Under a drone's hub, two level rails tie the left and right legs together and carry the battery tray and the payload.

Distances are from the rail's middle, the same on both sides.
- Two saddles with a 20.1 mm bore, centred at 55 mm. In a 2 g pull-up each presses down with 140 N.
- Leg clamps hold a 20 mm tube from 190 mm outward, with a level M3 cross bolt at 201.8 mm.
- The leg's nearest surface is at 218 mm; the rail must not touch it.
- In a hard landing the legs spread and pull on the rail with up to 520 N.
- Rain and grit. 300 a year are needed.

Saddles and clamps settle the outside at 20 mm. What remains is how heavy a tube the load needs.

From the cross bolt to the saddle is 147 mm, so the pull-up bends the rail with 140 N × 147 mm = 20.6 N·m. A 1.5 mm wall has a section modulus of 375 mm³, which makes 55 MPa. 6061-T6 takes that about five times over, so the stronger alloy would be wasted here.

The landing's pull bears on the bolt holes: 520 N over two walls, 3 × 1.5 mm each, is 58 MPa, also well within the alloy's strength.

Each tube is sawn to 432 mm. That leaves 14 mm beyond each bolt's centre and stays 2 mm clear of the leg. The two 3.2 mm holes are drilled level through both walls, near the neutral axis for the vertical load. It is then anodised.

CAD program (CadQuery, mm):

```python
"""Rail, drawn standing on end: its length runs along z, with its middle at the origin. On the drone z and y are level, and the bolt holes run along y."""

import math
import cadquery as cq

SKID_X = 376
GEAR_WALL = 1.5
FOAM_D = 42
SPLAY = 22
BOLT_HOLE = 3.2
CLAMP_BOLTS = (28, 32)
RAIL_Z, RAIL_D, RAIL_L = 373, 20, 432
SKID_Z = FOAM_D / 2
TAN = math.tan(math.radians(SPLAY))
CLAMP_X = SKID_X - (RAIL_Z - SKID_Z) * TAN
RAIL_HOLE = CLAMP_X - CLAMP_BOLTS[1]


def tube(d, wall, length):
    return cq.Workplane("XY").circle(d / 2).circle(d / 2 - wall).extrude(length)


d = RAIL_D
length = RAIL_L
hole = RAIL_HOLE

bolts = (
    cq.Workplane("XZ")
    .pushPoints([(0, s * hole) for s in (1, -1)])
    .circle(BOLT_HOLE / 2)
    .extrude(d, both=True)
)

result = tube(d, GEAR_WALL, length).translate((0, 0, -length / 2)).cut(bolts)
```
